Along each inner side wall of a driverless vehicle, about 2 kg of leads up to 7 mm thick must be carried past the drive wheel and tied down; a mechanic's hand may also lean on the inner edge with 50 N. Taking x from the vehicle's middle, y from the drive axle and z from the floor, the wall's inner face is at x 294 mm and is solid only above z 190, a wheel housing's roof lies at z 174, and a ledge under the deck starts at z 259. A spring cap at y 110 must lift out past the carrier and reaches x 204, a switch's bracket begins at y 190 on one side or y −190 on the other, and the deck's skirt hangs 1 mm outside the wall, down to z 205; 600 are needed a year.

The leads need a floor, a lip and a hold on the wall, which one folded strip gives: 2 mm aluminium 5052, cut by laser and bent twice.

It is 360 mm long, so 10 mm stay free to a switch bracket at either end, and one piece serves both sides. The floor lies at z 192, just above the wall's opening. It reaches in to x 205 and so clears the spring cap's way out. The inner lip is 14 mm high and keeps loose leads from sliding off.

A 32 mm flange stands against the wall. Two pressed-in M4 nuts in it take countersunk screws from outside, which leave the wall flat behind the deck's skirt. A hand on the lip bends the flange's fold with 50 N × 89 mm = 4.5 Nm. Only two screws hold the flange, so the bending gathers beside them: with the hand at one screw and some 50 mm of fold carrying it, that is 4500 / (50 × 2² / 6) = 135 MPa. 5052-H32 yields at about 160 MPa, so the fold holds, with little to spare. Ten slots of 4 × 10 mm in the floor take cable ties.

CAD program (CadQuery, mm):

```python
"""Cable tray."""

import cadquery as cq

CLINCH = {4: (5.4, 7.9, 2), 5: (6.4, 8.7, 2), 6: (8.7, 11, 4)}  # hole, body and height of self-clinching nuts
HALF_W = 300
SKIN = 3
TUB_T = 3
WALL_X = HALF_W - SKIN  # outer face
THIN = 2
TRAY_Z, TRAY_X, TRAY_L = 192, 205, 360

wall = WALL_X - TUB_T
bend = 2 * THIN  # outer radius

# section of the folded sheet
tray = (
    cq.Workplane("XZ")
    .moveTo(TRAY_X, TRAY_Z + 14)
    .lineTo(TRAY_X, TRAY_Z + bend)
    .tangentArcPoint((TRAY_X + bend, TRAY_Z), relative=False)
    .lineTo(wall - bend, TRAY_Z)
    .tangentArcPoint((wall, TRAY_Z + bend), relative=False)
    .lineTo(wall, TRAY_Z + 32)
    .lineTo(wall - THIN, TRAY_Z + 32)
    .lineTo(wall - THIN, TRAY_Z + bend)
    .tangentArcPoint((wall - bend, TRAY_Z + THIN), relative=False)
    .lineTo(TRAY_X + bend, TRAY_Z + THIN)
    .tangentArcPoint((TRAY_X + THIN, TRAY_Z + bend), relative=False)
    .lineTo(TRAY_X + THIN, TRAY_Z + 14)
    .close()
    .extrude(TRAY_L / 2, both=True)
)

# holes for the self-clinching nuts
nut_holes = (
    cq.Workplane("YZ", origin=(wall - THIN, 0, TRAY_Z + 20))
    .pushPoints([(-140, 0), (140, 0)])
    .circle(CLINCH[4][0] / 2)
    .extrude(THIN)
)

# slots for cable ties
slots = (
    cq.Workplane("XY", origin=((TRAY_X + wall) / 2, 0, TRAY_Z))
    .rarray(50, 80, 2, 5)
    .rect(4, 10)
    .extrude(THIN)
)

result = tray.cut(nut_holes).cut(slots)
```
